The robot's mast holds six UV-C tubes upright and sends their light into the room, evenly all round. Design the member between the lower lamp plate and the head.

Tubes are 19 mm across and 894.6 mm long between cap faces, with 0.5 mm of play at each end. They stand on an 80 mm radius, 60 degrees apart, and are put in from the side by hand. Their holders are 15.2 mm high, with feet 43 × 9 mm set across the radius. Plate and head floor are each held by six M6 screws at 91 mm radius, midway between tubes; the lower ones reach 17 mm in. About a dozen cables rise inside. An M4 earth screw is needed at the top.

A ring with a 202 mm bore slides over the outside. A 45 N push at the head gives 47 N m at the foot. People may brush against the tubes' sides. We need 200 a year, 185 m in all.

The same section is needed from end to end, so this is an extruded profile in 6063-T6. Tubes, play and holders add up to 926 mm, the cut length.

Six channels 34 mm wide at the floor open outward between six 44 mm ribs. The floor lies at 62 mm radius, 8.5 mm behind the glass, and a tube sees about 65 degrees to each side. So any direction is lit by at least two. The ribs reach 99 mm radius and stand about 4.5 mm proud of the glass, which keeps flat things such as a wall or a door off the tubes and still passes the ring. It doesn't keep people off: the channels are 57 mm wide at the mouth, and the ribs alone would let an upright arm 80 mm across sink about 13 mm in, so it meets a tube. So the lamps' designer is asked for tubes in a 0.25 mm FEP sleeve, shrunk onto both caps, which holds the pieces if one breaks and costs a little of the light. The sleeve makes the tubes 19.5 mm across. That still leaves about 8 mm behind them, and the ribs about 4 mm proud, so the channels take them. Etching and clear anodising keep the channels reflective.

Behind each rib runs a screw port, tapped M6 20 mm deep at both ends. Its slit opens to the core, so the die needs no closed small bore. A smaller port takes the earth screw. With 2.2 mm walls the push gives under 1 MPa, and the hollow middle is free for cables.

CAD program (FreeCAD, mm):

```python
"""Column."""

import math
import FreeCAD as App
import Part
from FreeCAD import Vector

column_r, column_z, head_z = 100, 454, 1380
column_l = head_z - column_z
column_wall, rib_w, channel_floor_r, channel_floor_w = 2.2, 44, 62, 34
rib_bearings = [17 + 60 * k for k in range(6)]
lamp_bearings = [a - 30 for a in rib_bearings]
port_r, port_d, port_slit, port_thread = 91, 11, 3.2, 20  # screw ports, open to the core
earth_r = 55.5
earth_port_d = 8
earth_slit = 2.2
earth_thread = 8


def around(r, bearing):
    return r * math.sin(math.radians(bearing)), -r * math.cos(math.radians(bearing))


def place(shape, r, bearing, z=0):
    """Put a shape at a bearing, with its x pointing to the core."""
    x, y = around(r, bearing)
    placement = App.Placement(Vector(x, y, z), App.Rotation(Vector(0, 0, 1), bearing + 90))
    return shape.transformed(placement.toMatrix())


def rounded(points, radius):
    """A closed outline through the points, with its corners filleted."""
    corners = []
    for i, p in enumerate(points):
        u = (points[i - 1] - p).normalize()
        v = (points[(i + 1) % len(points)] - p).normalize()
        half = u.getAngle(v) / 2
        t = radius / math.tan(half)
        middle = p + (u + v).normalize() * (radius / math.sin(half) - radius)
        corners.append((p + u * t, middle, p + v * t))
    edges = []
    for i, (start, middle, end) in enumerate(corners):
        edges.append(Part.Arc(start, middle, end).toShape())
        edges.append(Part.LineSegment(end, corners[(i + 1) % len(corners)][0]).toShape())
    return Part.Face(Part.Wire(edges))


def make_port(d, bore_r, slit, back):
    """An open port along z: its slit opens towards +x, its back reaches into the wall."""
    r, s = d / 2, slit / 2
    q = r * math.sqrt(0.5)
    x_out = math.sqrt(r**2 - s**2)
    x_in = math.sqrt(bore_r**2 - s**2)

    def line(a, b):
        return Part.LineSegment(Vector(*a), Vector(*b)).toShape()

    def arc(a, b, c):
        return Part.Arc(Vector(*a), Vector(*b), Vector(*c)).toShape()

    profile = Part.Wire([
        arc((x_out, s, 0), (q, q, 0), (0, r, 0)),
        line((0, r, 0), (-back, r, 0)),
        line((-back, r, 0), (-back, -r, 0)),
        line((-back, -r, 0), (0, -r, 0)),
        arc((0, -r, 0), (q, -q, 0), (x_out, -s, 0)),
        line((x_out, -s, 0), (x_in, -s, 0)),
        arc((x_in, -s, 0), (-bore_r, 0, 0), (x_in, s, 0)),
        line((x_in, s, 0), (x_out, s, 0)),
    ])
    return Part.Face(profile).extrude(Vector(0, 0, column_l))


def make_column():
    """Six flat ribs with a reflecting channel between each two; an open screw port runs behind each rib, and the earth port behind one channel."""
    face_r = math.sqrt(column_r**2 - rib_w**2 / 4)
    points = []
    for lamp, rib in zip(lamp_bearings, rib_bearings):
        for a, r, w in ((lamp, channel_floor_r, channel_floor_w), (rib, face_r, rib_w)):
            for s in (-1, 1):
                points.append(App.Rotation(Vector(0, 0, 1), a).multVec(Vector(s * w / 2, -r, 0)))
    outline = rounded(points, 3)
    core = outline.makeOffset2D(-column_wall)
    column = outline.extrude(Vector(0, 0, column_l)).cut(core.extrude(Vector(0, 0, column_l)))

    port = make_port(port_d, 2.5, port_slit, face_r - port_r - 1)
    earth_port = make_port(earth_port_d, 1.65, earth_slit, channel_floor_r - earth_r - 1)
    ports = [place(port, port_r, a) for a in rib_bearings]
    ports.append(place(earth_port, earth_r, lamp_bearings[1]))
    column = column.multiFuse(ports).removeSplitter()

    # the screw ports are threaded at both ends, the earth port at the top
    threads = [place(Part.makeCylinder(3, port_thread), port_r, a, z)
               for a in rib_bearings for z in (0, column_l - port_thread)]
    threads.append(place(Part.makeCylinder(2, earth_thread), earth_r, lamp_bearings[1], column_l - earth_thread))
    return column.cut(threads).removeSplitter()


result = make_column()
Part.show(result)
```
